- Four of these carry the deck of a benchtop analyzer above its base plate. The deck holds the chip, and a stage on the base brings sample wells under it.
- The base's top and the deck's underside are 252 mm apart. All four must agree, as they set the chip's height over the wells.
- Places: x ±235 from the middle, y 145 and 465 from the front.
- M6 x 20 screws come up through the 8 mm base and down through the 6 mm deck, on the post's axis.
- The hood's inner side is at x ±252.
- Loads: less than the instrument's 27 kg, shared by four. The user also pushes the drawer under the deck with up to 50 N, which must not shift the deck noticeably.
- Dry interior, 18 to 26 °C.
- 1200 a year, four to each instrument.

What matters is equal length and square ends. A lathe faces, drills and taps each end in one clamping, so I turn the posts from 20 mm 6061-T6 bar, 252 mm long.

Weight hardly counts. A quarter of 27 kg is 66 N, on 286 mm² beside the thread: 0.2 MPa. Sideways stiffness sets the diameter. With both ends held flat, 50 N on the deck moves it 50 x 252³ / (4 x 12 x 69000 x 7854) = 0.03 mm. The broad ends are what keep the joints from tilting.

A 20 mm post ends at x 245 and leaves 7 mm to the hood.

Each end has an M6 thread in a hole 18 mm deep. The screws enter 12 mm through the base and 14 mm through the deck, so neither reaches the bottom. Both ends are alike, and a post cannot go in upside down. A 0.5 mm chamfer takes off the sharp rims.

The model, in CadQuery:

```python
"""Post, drawn about its own axis with its lower end at z = 0; BASE_Z and DECK_Z are heights above the table."""

import cadquery as cq

BASE_Z = 20
PLATE_T = 8
DECK_Z = 280
BASE_TOP = BASE_Z + PLATE_T
POST_D = 20
POST_HOLE = 18

post = (
    cq.Workplane("XY")
    .circle(POST_D / 2)
    .extrude(DECK_Z - BASE_TOP)
    .edges("%CIRCLE")
    .chamfer(0.5)
    .faces("<Z")
    .workplane()
    .hole(6, POST_HOLE)
    .faces(">Z")
    .workplane()
    .hole(6, POST_HOLE)
)

result = post
```
